We need 400 roofs a year for a four-rotor aircraft; each carries a 2.4 kg battery at up to 2 g and ties four arms that lift 48 N each, 375 mm out. From its centre, y forward: M3 screws at 54, 67, 111 and (76, ±8.6) mm along each 45° diagonal, and at (±22, 101.5), (±15, ±58.5), (±22, −124), (±11, −144.5); M2.5 at (±50, ±4.5). A second plate lies 26 mm below; arm clamps, standoffs and side webs, held by these screws, join the two into a box.

The battery lies on 62 × 22 pads at (0, ±42.5), and its 30 × 1.5 strap passes down and up at x ±36. A cable collar, 24.7 × 16.2, comes through at (0, −122). A tail block 31 wide rises behind y −149.4. A finned transmitter, 37 square, lies below (0, −88). The camera pivots at y 97, 13 mm under the plate, between 2.5 mm cheeks at x ±13.4 (y 78–87 and 94–103). Its lens reaches 23 mm ahead and must tilt 35° up.

As the upper face of the box, a flat plate of 1.5 mm 7075 sheet does this job, drilled and routed with all its openings. The battery's 47 N is small beside the bending from the arms, so I put the metal along the diagonals, in lobes 24 mm wide that end at 118.5 mm. Alone the sheet would fold: 48 N at 264 mm from the outer screw is 12.7 N m, or 1,400 MPa in a lobe, and it yields at 500. With the lower plate, 27.5 mm away from middle to middle, each arm's 18 N m becomes some 650 N along the sheet, about 20 MPa in a lobe before the local bending at the clamps.

Between the cheeks the nose stops at y = 99.5, and a slot runs back from there to a window, 16 mm wide at its mouth and 7 behind. The lens can then swing up in front of the edge, which alone would stop its 12 mm neck at 52°; the neck dips into the slot's mouth, and meets the plate only at 72°.

The strap slots are 33 × 4 mm, which leaves room to thread a 30 × 1.5 strap. The cable window is 25 × 16.5, 0.15 mm clear of the collar all round. The tail notch is 31.4 wide, with 0.2 mm on each side of the block. Two slots of 10.5 × 30 open above the transmitter's fins to let its heat out, and two vents lie near the middle.

CAD program (CadQuery, mm):

```python
"""Top plate."""

import math
import cadquery as cq

SIDES = (-1, 1)
ARMS = {"front left": 135, "front right": 45, "rear right": -45, "rear left": -135}
PLATE_T = 1.5
M2_5_CLEAR = 2.7
M3_CLEAR = 3.2
WAIST_X, WAIST_Y = 54, 73
LOBE_END, LOBE_HALF = 118.5, 12
LOBE_STEP, LOBE_ROOT_HALF = 87, 16
NOSE_HALF, NOSE_END = 30, 108
NOSE_NOTCH_Y = 99.5
NOSE_SLOT_HALF, NOSE_MOUTH_HALF = 3.5, 8
NOSE_WINDOW = (12, 63, 73.5)  # half width, from, to
TAIL_EDGE = [(29, -WAIST_Y), (26.5, -128), (18.5, -153)]
TAIL_NOTCH_HALF, TAIL_NOTCH_Y = 15.7, -149
TAIL_SLOT_X, TAIL_SLOT_Y, TAIL_SLOT = 14.3, -88, (10.5, 30)
TAIL_WINDOW_Y, TAIL_WINDOW, TAIL_WINDOW_R = -122, (25, 16.5), 2
VENT_HALF, VENT_Y = 10.5, (13, 22, 28)  # apex, shoulder, base
TIE_HOLE_AT, TIE_HOLE_D = (18, 68), 2
STRAP_SLOT_X, STRAP_SLOT = 36, (4, 33)
WAIST_NOTCH = (45, 30)  # x and half length; for the lower plate only, not cut here
CORNER_R = 1.2
STANDOFF_ROWS = [(22, 101.5), (15, 58.5), (15, -58.5), (22, -124), (11, -144.5)]
STANDOFFS = [(side * x, y) for x, y in STANDOFF_ROWS for side in SIDES]
WEB_X = 50
WEB_CROWN_Y = 4.5
INNER_AT = 67
OUTER_AT = 111
CLAMP_SCREWS = [(54, 0), (76, -8.6), (76, 8.6)]
CHEEK_X, CHEEK_SPAN, CHEEK_T = 13.4, (75, 103), 2.5
CHEEK_TABS = [(78, 87), (94, 103)]
TAB_PLAY = 0.2


def turned(x, y, degrees):
    a = math.radians(degrees)
    return x * math.cos(a) - y * math.sin(a), x * math.sin(a) + y * math.cos(a)


def on_arms(points):
    return [turned(u, v, angle) for angle in ARMS.values() for u, v in points]


def both_sides(half):
    """A closed outline from its right half."""
    return half + [(-p[0], *p[1:]) for p in reversed(half)]


def rounded_outline(corners):
    """A closed wire through corners (x, y, radius)."""
    arcs = []
    for before, (x, y, radius), after in zip(corners[-1:] + corners, corners, corners[1:] + corners[:1]):
        corner = cq.Vector(x, y)
        back, ahead = ((cq.Vector(*p[:2]) - corner).normalized() for p in (before, after))
        half = back.getAngle(ahead) / 2
        leg, inset = radius / math.tan(half), radius / math.sin(half) - radius
        arcs.append((corner + back * leg, corner + (back + ahead).normalized() * inset, corner + ahead * leg))
    last = arcs[-1][2]
    outline = cq.Workplane("XY").moveTo(last.x, last.y)
    for start, middle, end in arcs:
        outline = outline.lineTo(start.x, start.y).threePointArc((middle.x, middle.y), (end.x, end.y))
    return outline.close()


INNER_SCREWS, OUTER_SCREWS, PIN_SCREWS = on_arms(CLAMP_SCREWS), on_arms([(OUTER_AT, 0)]), on_arms([(INNER_AT, 0)])
PLATE_SCREWS = INNER_SCREWS + OUTER_SCREWS + STANDOFFS
WEB_CROWN_SCREWS = [(a * WEB_X, b * WEB_CROWN_Y) for a in SIDES for b in SIDES]


def plate_outline(lobe_half, forked):
    """Nose, four lobes, waist and tail. Forked, as here, the nose is open back to a window and the tail is notched; otherwise the waist is notched, as in the lower plate."""
    def lobe(side):
        notch_x, notch_y = WAIST_NOTCH
        waist = [(WAIST_X, WAIST_X - LOBE_ROOT_HALF * math.sqrt(2), 2)] if forked else [(notch_y + LOBE_ROOT_HALF * math.sqrt(2), notch_y, 2), (notch_x, notch_y, 3)]
        points = [(WAIST_Y * math.sqrt(2) - lobe_half, lobe_half, 2), (LOBE_END, lobe_half, 1), (LOBE_END, -lobe_half, 1), (LOBE_STEP + 2, -lobe_half, CORNER_R),
                  (LOBE_STEP - 1, -LOBE_ROOT_HALF, 1)]
        return [(x, side * y, r) for x, y, r in [(*turned(u, v, 45), r) for u, v, r in points] + waist][::side]

    slot_in, slot_out = CHEEK_X - (CHEEK_T + TAB_PLAY) / 2, CHEEK_X + (CHEEK_T + TAB_PLAY) / 2
    slot_end = CHEEK_TABS[1][0] - CHEEK_T / 2
    half, start, end = NOSE_WINDOW
    fork = [(half, start, CORNER_R), (half, end, CORNER_R), (NOSE_SLOT_HALF, end, 1), (NOSE_SLOT_HALF, NOSE_NOTCH_Y - 3.5, 1), (NOSE_MOUTH_HALF, NOSE_NOTCH_Y, 1)]
    nose = [(slot_in, NOSE_NOTCH_Y, 1), (slot_in, slot_end, CORNER_R), (slot_out, slot_end, CORNER_R), (slot_out, CHEEK_SPAN[1], 1), (slot_out + 2, NOSE_END, 1),
            (NOSE_HALF - 4, NOSE_END, 2), (NOSE_HALF, NOSE_END - 4, 2), (NOSE_HALF, WAIST_Y, 2)]
    tail = [(*TAIL_EDGE[0], 4), (*TAIL_EDGE[1], 10), (*TAIL_EDGE[2], 1)]
    notch = [(TAIL_NOTCH_HALF, TAIL_EDGE[2][1], 0.5), (TAIL_NOTCH_HALF, TAIL_NOTCH_Y, CORNER_R)]
    return rounded_outline(both_sides((fork if forked else []) + nose + lobe(1) + lobe(-1) + tail + (notch if forked else [])))


def cheek_slots():
    start, end = CHEEK_TABS[0]
    width = CHEEK_T + TAB_PLAY
    return (
        cq.Workplane("XY")
        .pushPoints([(side * CHEEK_X, (start + end) / 2) for side in SIDES])
        .slot2D(end - start - 0.4 + width, width, 90)
        .extrude(PLATE_T)
    )


def rounded_windows(points, size, radius):
    return cq.Workplane("XY").pushPoints(points).rect(*size).extrude(PLATE_T).edges("|Z").fillet(radius)


apex, shoulder, base = VENT_Y
vent = rounded_outline([(0, apex - 1, 2), (VENT_HALF, shoulder, 2), (VENT_HALF, base, CORNER_R), (-VENT_HALF, base, CORNER_R), (-VENT_HALF, shoulder, 2)]).extrude(PLATE_T)
plate = (
    plate_outline(LOBE_HALF, forked=True)
    .extrude(PLATE_T)
    .cut(cheek_slots())
    .cut(vent)
    .cut(vent.rotate((0, 0, 0), (0, 0, 1), 180))
    .cut(rounded_windows([(side * STRAP_SLOT_X, 0) for side in SIDES], STRAP_SLOT, 1.5))
    .cut(rounded_windows([(side * TAIL_SLOT_X, TAIL_SLOT_Y) for side in SIDES], TAIL_SLOT, 2))
    .cut(rounded_windows([(0, TAIL_WINDOW_Y)], TAIL_WINDOW, TAIL_WINDOW_R))
)
holes = [
    (PLATE_SCREWS + PIN_SCREWS, M3_CLEAR),
    ([(side * TIE_HOLE_AT[0], TIE_HOLE_AT[1]) for side in SIDES], TIE_HOLE_D),
    (WEB_CROWN_SCREWS, M2_5_CLEAR),  # under the battery strap
]
for points, diameter in holes:
    plate = plate.cut(cq.Workplane("XY").pushPoints(points).circle(diameter / 2).extrude(PLATE_T))

result = plate
```
